A two-part metal clamp grips the tether of a sewer crawler, so that ropes take the pull and not the plug. A soft lining is needed between clamp and tether.

- Tether: 8 mm, plastic jacket over aramid fibre and signal pairs that must not be crushed.
- Clamp: 13.8 mm bore when closed, 58 mm long, with 1 mm chamfers at both ends.
- Pull along the tether: up to 500 N when the vehicle is dragged out.
- Toward the crawler the tether leaves the clamp in a bend that moves all the time; it must not kink at the edge.
- The lining goes on before the tether's plug is fitted.
- Sewage and grit, -10 to 50 °C.
- 200 a year.

Silicone stays soft from -10 to 50 °C and comes as tube, so the part is a length cut square, with four grooves ground into it on a mandrel and no mould to pay for.

The bore matches the tether at 8 mm. The outside is 15 mm, so closing the clamp squeezes it by 1.2 mm. The 3.5 mm wall spreads that pressure over the jacket, but as a plain tube it would not spare the pairs. Silicone changes its shape and hardly its volume: its section is π/4 × (15² − 8²) = 126 mm², and the closed clamp leaves π/4 × (13.8² − 8²) = 99 mm². Over 55 mm of length the other 27 mm² could hardly creep out at the ends, so it would press into the tether, whose own section is only 50 mm², or hold the clamp open.

So four grooves, each 5 mm wide, run round the sleeve. They leave four rings of 7 mm, and 19 mm of full wall toward the crawler; a 1 mm web on the tether holds all in one piece. In the bore lie 55 − 4 × 5 = 35 mm of full wall, which shed 35 × 27 = 950 mm³ as the clamp closes. The grooves have room for 4 × 5 × π/4 × (13.8² − 10²) = 1,420 mm³. That is enough even for a tube 15.5 mm across, which sheds 35 × π/4 × (15.5² − 13.8²) = 1,370 mm³.

It is 67 mm long. With one end 2 mm inside the clamp, and a chamfer at the other, 55 mm lies in the bore and 11 mm stands out toward the crawler, where it softens the bend. Less the grooves, 35 mm is sure to grip; what the rings gain by swelling isn't counted. The 500 N then spreads over π × 8 × 35 = 880 mm² of jacket, or 0.57 MPa of shear. Whether friction holds that on a wet, greasy tether has to be tested with a pull.

CAD program (CadQuery, mm):

```python
"""Tether sleeve."""

import cadquery as cq

TETHER_D = 8
SLEEVE_D = 15
SLEEVE_SPAN = (-27, 40)
GROOVES, GROOVE_W, RING_L, WEB_D = 4, 5, 7, 10  # the silicone swells into the grooves as the clamp closes


def band(d0, d1, z0, z1):
    """The section of a ring or of a turned groove."""
    return (
        cq.Workplane("XZ")
        .polyline([(d0 / 2, z0), (d1 / 2, z0), (d1 / 2, z1), (d0 / 2, z1)])
        .close()
    )


outside = SLEEVE_D
bore = TETHER_D
length = SLEEVE_SPAN[1] - SLEEVE_SPAN[0]
start = 0

part = band(bore, outside, start, start + length).revolve(360, (0, 0, 0), (0, 1, 0))
for _ in range(GROOVES):  # the full wall beyond the last one lies toward the crawler
    start += RING_L
    part = part.cut(
        band(WEB_D, outside + 1, start, start + GROOVE_W).revolve(360, (0, 0, 0), (0, 1, 0))
    )
    start += GROOVE_W

result = part
```
